- Floor and carrier of a small line-following toy; 200,000 a year. Datum: paper, midway between wheels; x left, y rear, z up; mm.
- Body opening at z 5: 49 × 48.4, side bulges to x ±28.4; its ribs end at z 6.2, its bosses for 2 mm screws at (±25.1,0) at z 8.
- Axles: 2 mm, z 7, with 3.8 mm sleeves outboard. Their gears: 8.2 mm, x ±11.2 to ±13.2, down to z 2.9. Tyres: 14 × 6, x ±18.8.
- Gear pins: 1 × 9, y 3.4, z 11.2. Motors: 6 × 12, x ±9.8, z 16.5, from y 6.9 rearward.
- Gear cover: seat z 11.7, screw (0,7.4).
- Roller: 7 × 3.5, pin 1 × 6, y −20.2, z 3.5.
- Cells: 11.6 mm, two stacks at (±6.6,−9.7), z 5.8 to 16.6; springs above.
- Board: z 20.8, screw (0,−14.3), 1.7 mm hole (0,−5.1); 6 mm sensor hoods (±6.4,−19.9).
- Lid: 3.6 mm hooks at (±14.9,−16.4), M2 nut (0,0). On it, at (0,−9.7), a 0.25 mm bridge joins the two stacks: 18.4 × 4.4 with a 3.4 × 10.4 cross-arm, studs up to z 5.7.
- Switch: 8.5 × 3.7, y 14.4.
- Brief loads: 50 N on one wheel or on the roller, 35 N per hook, 54 N on the nut. Indoors, with dust.

Nearly everything here has to be laid in by hand, so I make the seats open upward. Injection-moulded ABS then leaves a mould that opens straight; only the roller's pin holes need slides.

The floor is 1.2 mm thick. Two walled bays rise from it, each with slots for an axle: 2.15 mm for the bare steel and 4.0 mm for the sleeve. The gear pins lie in 1 mm slots without play, which fixes the pins; the axles' play of 0.15 to 0.2 mm still lets the gear centres shift by up to 0.1 mm either way. Saddles behind them carry the motors.

The cell pockets are 12.2 mm wide and open below. Their ceiling is 0.4 mm above the cells, so a fall cannot crush the springs.

Frames round the hook openings run back into the cell box, which spreads the 35 N from each hook. A hexagonal trap keeps the M2 nut from turning. A web ties the board's two posts to the cell box. The main uprights have 0.6 mm radii at the floor.

CAD program (build123d, mm):

```python
"""Chassis."""

import math
from build123d import *

BASE = (Align.CENTER, Align.CENTER, Align.MIN)
HANG = (Align.CENTER, Align.CENTER, Align.MAX)
SIDES = (1, -1)  # left, right
DRAFT = 0.6
LEAD_IN = 0.3
HEM = 5
BELL = ((25.9, 25.6, HEM), (25.5, 25.1, 14), (23.8, 23.1, 28), (20.2, 20, 42), (17.1, 17.1, 50), (14.9, 14.8, 54),
        (12.4, 12.1, 56.9), (8.8, 8.6, 58.9), (4, 4, 59.7))
BELL_FULL = 2.8  # 2 is an ellipse, more is squarer
BULGE = ((9, 13.2, HEM), (8.8, 13, 10), (8.3, 12.5, 14), (7.3, 11.2, 18), (5.9, 9, 21), (3.7, 5.2, 23.6), (1.6, 2, 24.7))
BULGE_FULL = 2.3
BULGE_X = 20.8
WALL = 1.4
TYRE_D = 14
TYRE_W = 6
TRACK = 37.6
AXLE_Z = TYRE_D / 2
AXLE_D = 2
JOURNAL_D = 3.8  # the gear's sleeve, which runs in the bay's outer wall
ROLLER_D = 7
ROLLER_W = 3.5
ROLLER_Y = -20.2
FORK, CHEEK_T = ROLLER_W / 2 + 0.2, 1.2  # half the room between the cheeks, and their thickness
PIN_D = 1
PIN_L = 9
PLAY = 0.15
MODULE = 0.3
SPUR_MODULE = 0.4
BACKLASH = 0.05
WORM_WHEEL_TEETH, PINION_TEETH, AXLE_TEETH = 25, 8, 19
WORM_PITCH_D = 3
MESH_ANGLE = 39
SPUR_CENTRES = SPUR_MODULE * (PINION_TEETH + AXLE_TEETH) / 2
PIN_Y = SPUR_CENTRES * math.sin(math.radians(MESH_ANGLE))
PIN_Z = AXLE_Z + SPUR_CENTRES * math.cos(math.radians(MESH_ANGLE))
BAY_X = 9.8
BAY_W = 7.2
AXLE_GEAR_X = 11.2
MOTOR_D = 6
MOTOR_L = 12
MOTOR_Y, MOTOR_Z = 6.9, PIN_Z + (MODULE * WORM_WHEEL_TEETH + WORM_PITCH_D) / 2 + BACKLASH
SADDLES_Y = (8.8, 17)
RIB = 1.2
ROOT = RIB / 2  # the radius where walls meet; outside it is one wall more
FLOOR = HEM + RIB
SPLIT = PIN_Z + PIN_D / 2  # the gear cover's seat, which holds the gear pins down
TUB_Y = (-5.7, MOTOR_Y + MOTOR_L + 0.1 + RIB)
TROUGH_R, BEARING_PAD = 4.4, (1.85, 8.2, 1)  # the pad's thickness, length and middle
BEARINGS = ((BAY_X - (BAY_W + BEARING_PAD[0]) / 2, AXLE_D + PLAY), (BAY_X + (BAY_W + BEARING_PAD[0]) / 2, JOURNAL_D + 0.2))  # x and width of the slots
PILOT = 1.6
CLEAR = 2.2
HEAD_ROOM = 4.1
SCREW_BOSS = 4
BODY_SCREWS, SCREW_SEAT = [(s * 25.1, 0) for s in SIDES], HEM + 1.8
COVER_SCREW = (0, 7.4)
CELL_H = 5.4
POCKET_D = 12.2
POCKET_MOUTH = 12.8
CELL_X, CELL_Y = 6.6, -9.7
POCKETS = [(s * CELL_X, CELL_Y) for s in SIDES]
BRIDGE = (18.4, 4.4, 0.25)
BRIDGE_ARMS = (3.4, 10.4)
DIMPLE_H = 0.55
CELL_Z = HEM + BRIDGE[2] + DIMPLE_H
CELL_TOP = CELL_Z + 2 * CELL_H
CEILING = CELL_TOP + 0.4  # it stops the cells before the springs close up
BOX_TOP = CEILING + RIB
MARK, MARK_X, MARK_Y = (2.8, 0.8, 0.3), 15.2, -10.1  # beside each pocket stands the sign of the pole that faces the door
DOOR_SCREW = (0, 0)
NUT_AF = 4
NUT_H = 1.6
HOOK_X, HOOK_W, HOOK_T, HOOK_TOE, DOOR_FRONT = 14.9, 3.6, 2.4, 1.4, -16.4
HOOK_FRAME = FLOOR + 3
SKID_Y, SKID_Z = 21.5, 0.8  # it stays clear with the axles' play taken up, and lands when the toy nods back by two degrees or is pressed down
GATE_FLAT_Y = 23.5  # a flat on the floor's rear edge leaves the gate's vestige 0.7 of room in the body
SWITCH, SWITCH_Y, SWITCH_TRAVEL, LEVER = (8.5, 3.7, 3.5), 14.4, 2, (2, 1.5, 3)
CONTACT = {"wire": 0.4, "outer": 5, "active_coils": 3, "free_length": 6.6, "fitted_length": 4.2}
HOOD_D = 6
SENSORS = [(s * 6.4, -19.9) for s in SIDES]
BOARD_T, BOARD_Z = 1, CELL_TOP + CONTACT["fitted_length"]
BOARD_SCREW, BOARD_PEG, BOARD_PEG_D = (0, CELL_Y - 4.6), (0, CELL_Y + 4.6), 1.5
POST_CORES = ((BOARD_SCREW, 7.4), (BOARD_PEG, 9))  # how deep the board's posts are cored from below


def level(z):
    return Plane.XY.offset(z)


def front(y):
    """The view from the front (x, z) at y; it extrudes forward."""
    return Plane.XZ.offset(-y)


def flank(x):
    """The view from the left (y, z) at x; it extrudes to the left."""
    return Plane.YZ.offset(x)


def cored(d, depth):
    """A blind hole with draft and a lead-in, running up from z = 0."""
    with BuildPart() as hole:
        Cone(d / 2 + 0.02, d / 2 + 0.02 - depth * math.tan(math.radians(DRAFT)), depth, align=BASE)
        Cone(d / 2 + 0.3, d / 2 - 0.1, 0.4, align=BASE)
    return hole.part


def oval(half_x, half_y, full, back=None):
    """A superellipse; back gives its -x half another depth, as a share, and another fullness."""
    points = []
    for k in range(32):
        c, s = -math.sin(k * math.tau / 32), math.cos(k * math.tau / 32)
        share, n = back if back and c < 0 else (1, full)
        r = (abs(c) ** n + abs(s) ** n) ** (-1 / n)
        points.append((half_x * r * c * share, half_y * r * s))
    return Face(Wire([Edge.make_spline(points, periodic=True, parameters=list(range(33)))]))


def troughs(radius, x0, x1):
    """The half-round wells under the two axle gears."""
    with BuildPart() as wells:
        lean = radius * math.tan(math.radians(2 * DRAFT))
        for s in SIDES:
            with BuildSketch(level(AXLE_Z)):
                Polygon((s * (x0 - lean / 4), 0), (s * (x0 + lean * 0.75), radius), (s * (x1 - lean * 0.75), radius), (s * (x1 + lean / 4), 0), align=None)
            revolve(axis=Axis((0, 0, AXLE_Z), (1, 0, 0)))
        split(bisect_by=level(FLOOR), keep=Keep.BOTTOM)
    return wells.part


def upright(outline, top, edge=0.0):
    """What stands on the chassis's floor up to the height top, with draft and a radius at its root; edge rounds its top."""
    with BuildPart() as post:
        with BuildSketch(level(FLOOR)):
            add(outline)
            offset(amount=ROOT + 0.1)
        extrude(amount=-RIB / 2)
        with BuildSketch(level(FLOOR)):
            add(outline)
        extrude(amount=top - FLOOR, taper=DRAFT)
        fillet(post.faces().filter_by(Plane.XY).sort_by(Axis.Z)[1].inner_wires().edges(), ROOT)
        if edge:
            fillet(post.edges().group_by(Axis.Z)[-1], edge)
    return post.part


def bay_rooms():
    """The three rooms of a gear bay, between its end walls and the motor's saddles."""
    ends = (TUB_Y[0] + RIB / 2, *SADDLES_Y, TUB_Y[1] - RIB / 2)
    with BuildPart() as rooms:
        with BuildSketch(level(FLOOR)):
            for fore, aft in zip(ends, ends[1:]):
                with Locations((0, (fore + aft) / 2)):
                    Rectangle(BAY_W, aft - fore - RIB)
        extrude(amount=SPLIT - FLOOR, taper=-DRAFT)
        fillet(rooms.edges().filter_by_position(Axis.Z, HEM, SPLIT - ROOT), ROOT)
    return rooms.part


inner, outer, mid_y = BAY_X - BAY_W / 2, BAY_X + BAY_W / 2, sum(TUB_Y) / 2
slot, wall = BEARING_PAD[0] + 0.6, outer + BEARING_PAD[0]
hooks = [(s * HOOK_X, DOOR_FRONT) for s in SIDES]
bay = upright(RectangleRounded(BAY_W + 2 * RIB, TUB_Y[1] - TUB_Y[0], ROOT + RIB), SPLIT)
pads = upright(RectangleRounded(BAY_W + 2 * BEARING_PAD[0], BEARING_PAD[1], LEAD_IN), SPLIT)
cell_box = upright(Circle(POCKET_D / 2 + 1.05), BOX_TOP, ROOT + 1)
hook_frame = upright(RectangleRounded(HOOK_W + 0.4 + 2 * RIB, 2 * HOOK_TOE + HOOK_T + 0.4 + 2 * RIB, 2), HOOK_FRAME)
posts = [Pos(at) * upright(Circle(d / 2), top) for at, d, top in (
    (BOARD_SCREW, SCREW_BOSS + 0.3, BOARD_Z), (BOARD_PEG, SCREW_BOSS, BOARD_Z), (COVER_SCREW, SCREW_BOSS, SPLIT))]
with BuildPart() as pockets:
    with BuildSketch(level(HEM)):
        with Locations(POCKETS):
            Circle(POCKET_D / 2)
    extrude(amount=CEILING - HEM, taper=DRAFT)
    fillet(pockets.edges().group_by(Axis.Z)[-1], ROOT)
with BuildPart() as chassis:
    with BuildSketch(level(HEM)):  # floor
        add(oval(BELL[0][0] - WALL - 0.25, BELL[0][1] - WALL - 0.25, BELL_FULL))
        with Locations([(s * BULGE_X, 0) for s in SIDES]):
            add(oval(BULGE[0][0] - WALL - 0.2, BULGE[0][1] - WALL - 0.25, BULGE_FULL))
        split(bisect_by=front(GATE_FLAT_Y))
    extrude(amount=RIB)
    with Locations([(s * BAY_X, mid_y) for s in SIDES]):  # the two gear bays
        add(bay)
    with Locations([(s * BAY_X, BEARING_PAD[2]) for s in SIDES]):
        add(pads)
    with Locations([(s * BAY_X, 0) for s in SIDES]):
        add(bay_rooms(), mode=Mode.SUBTRACT)
    with BuildSketch(level(SPLIT)):  # motor saddles
        with Locations([(s * BAY_X, y) for s in SIDES for y in SADDLES_Y]):
            Rectangle(BAY_W - 0.2, RIB - 2 * (SPLIT - FLOOR) * math.tan(math.radians(DRAFT)))
    extrude(amount=MOTOR_Z - 1.5 - SPLIT, taper=DRAFT)
    with Locations(front(MOTOR_Y + MOTOR_L)), Locations([(s * BAY_X, MOTOR_Z) for s in SIDES]):
        Cylinder(MOTOR_D / 2, MOTOR_L, align=BASE, mode=Mode.SUBTRACT)
    with Locations(POCKETS):
        add(cell_box)
    add(troughs(TROUGH_R + 1, AXLE_GEAR_X - 1.4, wall))
    add(troughs(TROUGH_R, AXLE_GEAR_X - 0.4, outer), mode=Mode.SUBTRACT)
    with BuildSketch(level(FLOOR)):  # room for the axle gears beside the cell box
        with Locations([(s * (AXLE_GEAR_X - 0.3 + outer) / 2, 0) for s in SIDES]):
            Rectangle(outer - AXLE_GEAR_X + 0.3, 2 * TROUGH_R)
    extrude(amount=BOX_TOP - FLOOR, taper=-DRAFT, mode=Mode.SUBTRACT)
    for x, width in BEARINGS:  # slots for the axles and the gears' sleeves, and their lead-ins
        with BuildSketch(level(AXLE_Z)):
            with Locations([(s * x, 0) for s in SIDES]):
                Rectangle(slot, width)
        extrude(amount=SPLIT - AXLE_Z, taper=-DRAFT, mode=Mode.SUBTRACT)
        with Locations([(s * x, 0, AXLE_Z) for s in SIDES]):
            Cylinder(width / 2, slot, rotation=(0, 90, 0), mode=Mode.SUBTRACT)
        with BuildSketch(level(SPLIT)):
            with Locations([(s * x, 0) for s in SIDES]):
                Rectangle(slot + 2 * LEAD_IN, width + 2 * LEAD_IN)
        extrude(amount=-2 * LEAD_IN, taper=30, mode=Mode.SUBTRACT)
    with Locations([(s * BAY_X, 0, AXLE_Z) for s in SIDES]):  # groove in the floor, under the axle
        Cylinder(AXLE_D / 2 + 0.2, BAY_W - 0.2, rotation=(0, 90, 0), mode=Mode.SUBTRACT)
    with Locations([(s * BAY_X, PIN_Y, PIN_Z) for s in SIDES]):  # blind slots, in which the gear pins lie without play
        Box(PIN_L + 0.2, PIN_D, 1, align=BASE, mode=Mode.SUBTRACT)
        Cylinder(PIN_D / 2, PIN_L + 0.2, rotation=(0, 90, 0), mode=Mode.SUBTRACT)
    with BuildSketch(level(SPLIT)):
        with Locations([(s * BAY_X, PIN_Y) for s in SIDES]):
            Rectangle(PIN_L + 0.5, PIN_D + LEAD_IN)
    extrude(amount=-LEAD_IN, taper=30, mode=Mode.SUBTRACT)
    with Locations(hooks), Locations((0, 1)):  # frames that carry the door's hooks back to the cell box
        add(hook_frame)
    add(posts)  # two for the board, and one for the cover's screw
    with BuildSketch(level(FLOOR)):  # web that joins the board's posts fully to the cell box
        with Locations((0, CELL_Y)):
            Rectangle(2 * RIB, BOARD_PEG[1] - BOARD_SCREW[1])
    extrude(amount=BOX_TOP - FLOOR, taper=DRAFT)
    with Locations((*BOARD_PEG, BOARD_Z)):
        Cylinder(BOARD_PEG_D / 2, BOARD_T + 0.6, align=BASE)
    chamfer(chassis.edges().group_by(Axis.Z)[-1], 0.3)
    with BuildSketch(level(FLOOR)):  # nut trap and switch frame
        with Locations(DOOR_SCREW):
            Circle(NUT_AF / 2 + 1.4)
            RegularPolygon(NUT_AF / 2 + 0.04, 6, major_radius=False, mode=Mode.SUBTRACT)
        with Locations((0, SWITCH_Y)):
            Rectangle(2 * inner - 1.5, SWITCH[1] + 2.2)
            Rectangle(SWITCH[0] + 0.15, SWITCH[1] + 0.15, mode=Mode.SUBTRACT)
    extrude(amount=NUT_H - 0.1, taper=1)
    with BuildSketch(level(FLOOR)):  # posts for the body's screws
        with Locations(BODY_SCREWS):
            Circle(HEAD_ROOM / 2 + 1)
    extrude(amount=SCREW_SEAT + RIB - FLOOR)
    with BuildSketch(flank(0)):  # roller fork: two cheeks under a roof
        with Locations((ROLLER_Y, ROLLER_D / 2)):
            Circle(1.45)
        Polygon((ROLLER_Y - 1.2, 2.7), (ROLLER_Y + 1.2, 2.7), (ROLLER_Y + 3.2, HEM), (ROLLER_Y + 5.5, HEM),
                (ROLLER_Y + 5.3, ROLLER_D + 1.3), (ROLLER_Y - 3, ROLLER_D + 1.3), (ROLLER_Y - 3.4, HEM), align=None)
    extrude(amount=FORK + CHEEK_T, both=True)
    with BuildSketch(level(ROLLER_D + 0.3)):
        with Locations((0, ROLLER_Y - 1)):
            Rectangle(2 * FORK - 0.1, ROLLER_D + 2.4)
    extrude(amount=-ROLLER_D, taper=-DRAFT, mode=Mode.SUBTRACT)
    with Locations((0, ROLLER_Y, ROLLER_D / 2)):  # the two hoods shut the pin in
        Cylinder(PIN_D / 2 + 0.05, 2 * (FORK + CHEEK_T), rotation=(0, 90, 0), mode=Mode.SUBTRACT)
    with Locations((0, SKID_Y, SKID_Z)):  # rear skid
        Cone(1.4, 1.9, HEM - SKID_Z, align=BASE)
    fillet(chassis.edges().group_by(Axis.Z)[0], 1.1)
    with Locations((0, SKID_Y, SKID_Z + 1.2)):
        Cone(0.5, 0.9, FLOOR - SKID_Z - 1.2, align=BASE, mode=Mode.SUBTRACT)
    add(pockets.part, mode=Mode.SUBTRACT)  # cell pockets, open below
    with Locations([(*at, HEM) for at in POCKETS]):  # their mouths run on down through the gear wells
        Cone(POCKET_D / 2 + 0.2, POCKET_D / 2 - 0.1, 2 * LEAD_IN, align=BASE, mode=Mode.SUBTRACT)
        Cone(POCKET_MOUTH / 2 + 0.2, POCKET_MOUTH / 2, HEM - 1, align=HANG, mode=Mode.SUBTRACT)
    with Locations((0, CELL_Y, HEM)):  # way for the bridge and its studs
        Box(2 * CELL_X, BRIDGE[1] + 0.6, 1, align=BASE, mode=Mode.SUBTRACT)
        Box(BRIDGE_ARMS[0] + 0.6, BRIDGE_ARMS[1] + 0.6, 1, align=BASE, mode=Mode.SUBTRACT)
    with Locations([(*at, CEILING) for at in POCKETS]):  # funnels that guide the spring contacts
        Cone(CONTACT["outer"] / 2 + 0.3, CONTACT["outer"] / 2 + 0.7, BOX_TOP - CEILING, align=BASE, mode=Mode.SUBTRACT)
    with BuildSketch(level(HEM)):  # minus on the left, plus on the right
        with Locations([(s * MARK_X, MARK_Y) for s in SIDES]):
            Rectangle(*MARK[:2])
        with Locations((-MARK_X, MARK_Y)):
            Rectangle(*MARK[:2], rotation=90)
    extrude(amount=MARK[2], mode=Mode.SUBTRACT)
    for at, depth in (((*BOARD_SCREW, BOARD_Z), 7), ((*COVER_SCREW, SPLIT), 5.4)):
        add(Location(at, (180, 0, 0)) * cored(PILOT, depth), mode=Mode.SUBTRACT)
    for post, depth in POST_CORES:
        with Locations((*post, HEM)):
            Cone(0.9, 0.75, depth, align=BASE, mode=Mode.SUBTRACT)
    with Locations([(*at, HEM) for at in BODY_SCREWS]):
        Cylinder(HEAD_ROOM / 2, SCREW_SEAT - HEM, align=BASE, mode=Mode.SUBTRACT)
        Cylinder(CLEAR / 2, 4, align=BASE, mode=Mode.SUBTRACT)
    with BuildSketch(level(HEM)):  # wheel openings
        with Locations([(s * (TRACK / 2 - 0.05), 0) for s in SIDES]):
            RectangleRounded(TYRE_W + 1, TYRE_D + 1.2, 0.6)
    extrude(amount=SCREW_SEAT + RIB - HEM, mode=Mode.SUBTRACT)
    with BuildSketch(level(HEM)):  # openings in the floor
        with Locations(SENSORS):
            Circle(HOOD_D / 2 + 0.1)
        with Locations(hooks), Locations((0, -0.1)):
            Rectangle(HOOK_W + 0.4, HOOK_T + HOOK_TOE, align=(Align.CENTER, Align.MIN))
        with Locations(DOOR_SCREW):
            Circle(CLEAR / 2)
        with Locations((0, SWITCH_Y)):
            Rectangle(LEVER[0] + SWITCH_TRAVEL + 1, LEVER[1] + 1)
    extrude(amount=RIB + ROOT, mode=Mode.SUBTRACT)
    with BuildSketch(level(FLOOR)):  # room for the hooks' toes
        with Locations(hooks), Locations((0, -HOOK_TOE - 0.3)):
            Rectangle(HOOK_W + 0.4, HOOK_T + 2 * HOOK_TOE + 0.2, align=(Align.CENTER, Align.MIN))
    extrude(amount=BOX_TOP - FLOOR, taper=-DRAFT, mode=Mode.SUBTRACT)

result = chassis.part
```
